Needed: 4,000 nuts a year that clamp a regulator's diaphragm stack and also serve as the lower seat of its main spring.
- Thread: M18×1 on a stainless neck, usable for 4 mm above the washer that the nut presses on. Beyond it the neck continues as a 16.8 mm pilot.
- Tightened to 35 N m, a clamp force of about 9.7 kN.
- The spring stands on the nut's upper face: 29 mm outside, 17.8 mm inside, ground end, up to 2.1 kN.
- The nut sits in a hexagonal well 32.8 mm across flats and may point any way in it.
- Dry side of the regulator; humid air, no paint.

The nut is 4 mm thick, as much as the neck's thread can use. With M18×1 that is four turns of thread. Counting half the cylinder at the pitch diameter as metal, the shear area is π × 17.4 × 4 / 2 = 109 mm², so 9.7 kN gives about 90 MPa. Free-cutting steel 11SMnPb30 carries that easily and is quick to machine.

A 27 mm hexagon gives a spanner its grip and puts a flat face 26.6 mm across under the spring, whose mean diameter is 23.4 mm. The spring overhangs slightly at its outer edge, while the coil's centre line is fully supported. The corners are turned down to 30.2 mm, so the nut clears the well in any position.

It is turned from stock hexagon bar, chamfered on both sides, tapped and zinc plated.

The model, in FreeCAD:

```python
"""Jam nut."""

import math

import FreeCAD as App
import Part
from FreeCAD import Vector

NECK_THREAD = (18, 1)
JAM_AF = 27
JAM_T = 4


def hex_rim(af, z0, z1):
    """The turned outline of a hexagon from z0 to z1: corners taken off, both edges chamfered."""
    flat, corner = af / 2 - 0.2, round(0.56 * af, 1)
    slope = round((corner - flat) / 2, 1)
    return [(flat, z0), (corner, z0 + slope), (corner, z1 - slope), (flat, z1)]


JAM_NUT = hex_rim(JAM_AF, 0, JAM_T)

corner_radius = JAM_AF / 2 / math.cos(math.radians(30))
corners = [
    Vector(
        corner_radius * math.cos(math.radians(60 * i)),
        corner_radius * math.sin(math.radians(60 * i)),
        0,
    )
    for i in range(6)
]
hexagon = Part.Face(Part.makePolygon(corners + corners[:1])).extrude(Vector(0, 0, JAM_T))

outline = [Vector(0, r, z) for r, z in [(0, 0), *JAM_NUT, (0, JAM_T), (0, 0)]]
turned = Part.Face(Part.makePolygon(outline)).revolve(Vector(0, 0, 0), Vector(0, 0, 1), 360)

bore = Part.makeCylinder(NECK_THREAD[0] / 2, JAM_T + 2, Vector(0, 0, -1))
nut = turned.common(hexagon).cut(bore)

result = nut
Part.show(result)
```
